A therapist sits beside a treadmill on a small seat that swings about a vertical pin. The part between pin and seat is wanted: one for each side of the machine, 160 a year.

From the pin's axis:
- Pin: top end 32 in diameter, welded in. A 48 mm shoulder supports the part from below.
- Seat board: plywood, 310 × 280, lying on top, its centre 90 across and 180 along. On the other side of the machine the 90 is mirrored.
- Board screws: 4.8 mm tapping screws from below, on a 120 mm square about the seat's centre.
- Load: 1000 N, also when the sitter perches on the far edge, 332 from the pin.
- Edges are within reach of hands and legs.

The worst case is the sitter on the far edge: 1000 N × 332 mm = 332 N m at the pin. A flat plate can take that and needs no welding besides the pin's.

The outline is two circles joined by tangents. The 36 mm radius round the pin leaves about 44 mm of plate beside the hole. At 15 mm thickness that section sees 203 MPa, ignoring the help of the welded pin. S235 would have almost nothing in hand, so I take S355. A 12 mm plate would reach about 317 MPa, too close even for that.

Round the seat the radius is 100 mm. The screws lie 85 mm from the centre, so they keep good edge distance while the plate stays hidden under the board.

The plate is laser-cut, except for its four screw holes: at 5.5 mm they are too small to cut cleanly in 15 mm steel, and are drilled. It has no upper or lower side. Turned over, it fits the other side of the machine, so one part serves both. The outline gets a 0.3 mm chamfer.

The model, in CadQuery:

```python
"""Seat arm."""

import math
import cadquery as cq

EDGE_BREAK = 0.3  # on the cut edges of plates that a hand meets
SEAT_REACH = (90, 180)
SEAT_PIN, SEAT_ARM_T, SEAT_BOLTS = 32, 15, [(-60, -60), (60, -60), (60, 60), (-60, 60)]
Z = cq.Vector(0, 0, 1)


def hull(plane, a, ra, b, rb):
    """An outline wrapped round two circles."""
    a, b = cq.Vector(*a), cq.Vector(*b)
    u, lean = (b - a).normalized(), (ra - rb) / (b - a).Length
    p, q = [u * lean + Z.cross(u) * (s * math.sqrt(1 - lean**2)) for s in (1, -1)]
    start, turn = a + p * ra, b + q * rb
    return (
        plane.moveTo(start.x, start.y)
        .threePointArc(a - u * ra, a + q * ra)
        .lineTo(turn.x, turn.y)
        .threePointArc(b + u * rb, b + p * rb)
        .close()
    )


x, y = SEAT_REACH
arm = (
    hull(cq.Workplane("XY", origin=(0, 0, -SEAT_ARM_T / 2)), (0, 0), 36, SEAT_REACH, 100)
    .extrude(SEAT_ARM_T)
    .faces("<Z or >Z")
    .edges()
    .chamfer(EDGE_BREAK)
)
arm = (
    arm.faces(">Z")
    .workplane(origin=(0, 0, 0))
    .pushPoints([(0, 0)])
    .hole(SEAT_PIN + 0.3)
    .pushPoints([(x + u, y + v) for u, v in SEAT_BOLTS])
    .hole(5.5)
)

result = arm
```
